Datum: the machine's mounting face, z = 0, and the shaft axis; z runs into the motor.
- Job: mounts a servo motor on its machine and carries the front bearing and shaft seal.
- Machine: pilot 95 j6, 3 high; four M8 bolts on a 130 circle at 45°, put in from behind.
- Motor body: face at z 10, bore 103 with room for a 6 mm spigot and 1.5 mm O-ring; M5 threads at X ±52, Y ±33. No screw head may stand above z 0.
- Bearing 52 x 15 at z 12 to 27, outer ring fixed both ways. A steel ring behind it has four M3 threads on a 61 circle, first at 22.5°.
- Seal 40 x 7 at z 2.5 to 9.5. A circlip on the shaft turns at z 10.8 to 12, 33 across.
- Loads: 750 N across at the bearing, 150 N inward, 23 Nm.
- Coolant mist, IP65, about 100 °C. Width up to 130. 3,000 a year.

The bearing seat, pilot and spigot must run true to each other, so one casting carries all three and is turned. I use A356 from a gravity die, which gives sound metal in the thick hub.

The flange is 115 square and 10 thick. Between pilot and hub the metal is cut back to a 4 mm web, stiffened by eight ribs 2.5 high. The hub leaves 4.5 mm round the bearing.

The hub ends 0.2 mm short of the bearing's rear face, so the steel ring clamps the bearing and not the casting. Its M3 screws are countersunk in the web. Their 3.4 mm holes run right through to the motor's inside and have no seal of their own, so dry screws would let coolant mist in and miss IP65: I have the heads bedded in a sealant that withstands coolant and 100 °C. A screw that has been undone is cleaned and bedded afresh.

The seal stops on a 1 mm land of 36 bore, which also clears the turning circlip. The M5 heads sit in 9 mm counterbores 5.3 deep, 0.3 under the mounting face. Four screws 61.6 from the axis share 23 Nm at 93 N each.

The model, in CadQuery:

```python
"""Front shield."""

from math import cos, radians, sin, tan
import cadquery as cq

FRAME = 115
GRAVITY_DRAFT = 1.5
GRAVITY_STOCK = 1.0
SPIGOT_PLAY = 0.07  # off the spigot's diameter
SPIGOT_LENGTH = 6
GLAND_WIDTH = 2.2
GLAND_DEPTH = 1.2
GLAND_LAND = 1.6
CLEARANCE = {3: 3.4, 4: 4.5, 5: 5.5}
FLANGE_THICK, FLANGE_CORNER = 10, 15
PILOT_D, PILOT_HIGH = 95, 3
MOUNT_CIRCLE, MOUNT_HOLE = 130, 9
RECESS_D, RECESS_FLOOR, FRONT_WEB = 86, 5.5, 4
NOSE_D, NOSE_AT = 48, 2.5
RIBS, RIB_WIDTH, RIB_AT, RIB_DRAFT, RIB_ROUND = 8, 3, 3, 10, 1.2
FRONT_HUB_D = 61
FRONT_REGISTER = 103
TIE_X, TIE_Y = 52, 33
TIE_POINTS = [(sx * TIE_X, sy * TIE_Y) for sx, sy in ((1, 1), (-1, 1), (-1, -1), (1, -1))]
TIE_BORE, TIE_SUNK = 9, 5.3
RETAINER_CIRCLE, RETAINER_FIRST, RETAINER_BOSS = 61, 22.5, 7.6
RETAINER_HEAD = 6.8
RETAINER_NIP = 0.2  # the hub ends this far short of the bearing, so that the retainer clamps the ring
FRONT_BEARING, FRONT_BEARING_AT = (25, 52, 15), 12  # 6205, the fixed bearing
FRONT_SEAL = (25, 40, 7)
SEAL_LAND_D, SEAL_LAND = 36, 1  # the front seal stops on it, clear of the circlip
COLLAR_AT = FRONT_BEARING_AT + FRONT_BEARING[2]
HUB_END = COLLAR_AT - RETAINER_NIP


def slope(length, angle):
    return length * tan(radians(angle))


def polar(r, angle):
    return r * cos(radians(angle)), r * sin(radians(angle))


def ring_of(circle, count, first=0):
    return [polar(circle / 2, first + 360 * k / count) for k in range(count)]


def outline(points):
    """A closed outline; a third number rounds that corner."""
    sketch = cq.Sketch().polygon([p[:2] for p in [*points, points[0]]])
    for x, y, radius in [p for p in points if len(p) > 2]:
        sketch = sketch.vertices(cq.selectors.NearestToPointSelector((x, y, 0))).fillet(radius).reset()
    return sketch


def turned(contour):
    """A contour of radii and heights, revolved about Z."""
    return cq.Workplane("XZ").placeSketch(outline(contour)).revolve(360, (0, 0, 0), (0, 1, 0))


def spigot(register, root, way):
    """The contour of a spigot from its tip to its root; way is 1 if it points to the rear."""
    r, tip = (register - SPIGOT_PLAY) / 2, root + way * SPIGOT_LENGTH
    return [(r - 0.4, tip), (r, tip - way * 0.8), (r, root)]


def gland(register, root, way):
    """An O-ring groove in a spigot: radius of its floor, and its two flanks."""
    return register / 2 - GLAND_DEPTH, *sorted((root + way * GLAND_LAND, root + way * (GLAND_LAND + GLAND_WIDTH)))


def groove(floor, z0, z1):
    return turned([(floor, z0), (floor + 2, z0), (floor + 2, z1), (floor, z1)])


FRONT_FACE_CUT = [(RECESS_D / 2 - 1, -PILOT_HIGH), (PILOT_D / 2 - 0.6, -PILOT_HIGH), (PILOT_D / 2, -PILOT_HIGH + 0.6), (PILOT_D / 2, 0), (FRAME * 0.68, 0)]
FRONT_SPIGOT_CUT = [(FRONT_REGISTER / 2 - 5, FLANGE_THICK + SPIGOT_LENGTH), *spigot(FRONT_REGISTER, FLANGE_THICK, 1), (FRAME * 0.68, FLANGE_THICK)]
SEAL_END = NOSE_AT + FRONT_SEAL[2]
FRONT_BORE_CUT = [(FRONT_BEARING[1] / 2 + 0.6, HUB_END), (FRONT_BEARING[1] / 2, HUB_END - 0.6), (FRONT_BEARING[1] / 2, FRONT_BEARING_AT),
                  (FRONT_SEAL[1] / 2, FRONT_BEARING_AT), (FRONT_SEAL[1] / 2, SEAL_END + SEAL_LAND), (SEAL_LAND_D / 2, SEAL_END + SEAL_LAND), (SEAL_LAND_D / 2, SEAL_END - 2)]
SEAL_SEAT_CUT = [(FRONT_SEAL[1] / 2 + 0.5, NOSE_AT), (FRONT_SEAL[1] / 2, NOSE_AT + 0.5), (FRONT_SEAL[1] / 2, SEAL_END), (SEAL_LAND_D / 2 - 1, SEAL_END)]
FRONT_GLAND = gland(FRONT_REGISTER, FLANGE_THICK, 1)


def front_shield_casting():
    s, draft, back = GRAVITY_STOCK, GRAVITY_DRAFT, RECESS_FLOOR + FRONT_WEB
    # a rib has a round crest, and blends into the floor
    root = RIB_WIDTH / 2 + slope(RECESS_FLOOR - RIB_AT, RIB_DRAFT)
    flank = [(RIB_WIDTH / 2, RIB_AT, RIB_ROUND), (root, RECESS_FLOOR - 0.1, RIB_ROUND), (root + 2.5, RECESS_FLOOR + 0.2), (root + 2.5, RECESS_FLOOR + 1)]
    rib = (
        cq.Workplane("YZ")
        .workplane(offset=NOSE_D / 2 - 2)
        .placeSketch(outline([*flank, *[(-y, *rest) for y, *rest in reversed(flank)]]))
        .extrude((RECESS_D - NOSE_D) / 2 + 4)
    )
    casting = (
        cq.Workplane("XY")
        .workplane(offset=FLANGE_THICK + s)
        .placeSketch(cq.Sketch().rect(FRAME, FRAME).vertices().fillet(FLANGE_CORNER).reset())
        .extrude(-FLANGE_THICK - 2 * s, taper=draft)
        .cut(cq.Workplane("XY").cylinder(40, PILOT_D / 2 + 0.5))
    )
    # pilot ring, web, hub and spigot
    casting = casting.union(turned([
        (RECESS_D / 2, -PILOT_HIGH - s), (PILOT_D / 2 + s, -PILOT_HIGH - s), (PILOT_D / 2 + s + 0.2, -s, 1.6),
        (FRAME / 2 - 3, -s), (FRAME / 2 - 3, FLANGE_THICK + s), (FRONT_REGISTER / 2 + s + 0.3, FLANGE_THICK + s, 1.6), (FRONT_REGISTER / 2 + s, FLANGE_THICK + SPIGOT_LENGTH + s),
        (FRONT_REGISTER / 2 - 3.5, FLANGE_THICK + SPIGOT_LENGTH + s), (FRONT_REGISTER / 2 - 4, back, 2), (FRONT_HUB_D / 2 + 0.6, back, 2), (FRONT_HUB_D / 2, HUB_END + s),
        (FRONT_BEARING[1] / 2 - s, HUB_END + s), (FRONT_BEARING[1] / 2 - s - 0.5, FRONT_BEARING_AT + s, 2), (SEAL_LAND_D / 2 - s + 0.2, FRONT_BEARING_AT + s),
        (SEAL_LAND_D / 2 - s, SEAL_END - s), (FRONT_SEAL[1] / 2 - s - 0.3, SEAL_END - s, 1), (FRONT_SEAL[1] / 2 - s, NOSE_AT),
        (NOSE_D / 2, NOSE_AT), (NOSE_D / 2 + 0.6, RECESS_FLOOR, 1), (RECESS_D / 2 - 0.6, RECESS_FLOOR, 2)]))
    for k in range(RIBS):
        casting = casting.union(rib.rotate((0, 0, 0), (0, 0, 1), 360 * k / RIBS))
    # bosses for the retainer's screws
    bosses = (
        cq.Workplane("XY")
        .workplane(offset=back - 1)
        .pushPoints(ring_of(RETAINER_CIRCLE, 4, RETAINER_FIRST))
        .circle(RETAINER_BOSS / 2 + 0.6)
        .extrude(HUB_END + s - back + 1, taper=draft)
    )
    return casting.union(bosses)


shield = front_shield_casting()
for cut, z in ((FRONT_FACE_CUT, -10), (FRONT_SPIGOT_CUT, 20)):
    shield = shield.cut(turned([*cut, (cut[-1][0], z), (cut[0][0], z)]))
shield = (
    shield
    .cut(turned([(0, 30), (40, 30), (40, HUB_END), *FRONT_BORE_CUT, (0, FRONT_BORE_CUT[-1][1])]))
    .cut(turned([(0, NOSE_AT), *SEAL_SEAT_CUT, (0, SEAL_END)]))
    .cut(groove(*FRONT_GLAND))
)

# the screw holes start from the front, on planes that face -Z and so have their y reversed
flange_front = cq.Workplane("XY").workplane(invert=True)
recess_front = cq.Workplane("XY", origin=(0, 0, RECESS_FLOOR)).workplane(invert=True)
shield = (
    shield.copyWorkplane(flange_front)
    .pushPoints([(x, -y) for x, y in ring_of(MOUNT_CIRCLE, 4, 45)])
    .hole(MOUNT_HOLE, 12)
)
shield = (
    shield.copyWorkplane(flange_front)
    .pushPoints([(x, -y) for x, y in TIE_POINTS])
    .cboreHole(CLEARANCE[5], TIE_BORE, TIE_SUNK, 12)
)
# these four go right through to the motor's inside, so their screws' heads are bedded in sealant
shield = (
    shield.copyWorkplane(recess_front)
    .pushPoints([(x, -y) for x, y in ring_of(RETAINER_CIRCLE, 4, RETAINER_FIRST)])
    .cskHole(CLEARANCE[3], RETAINER_HEAD, 90, 25)
)

result = shield
```
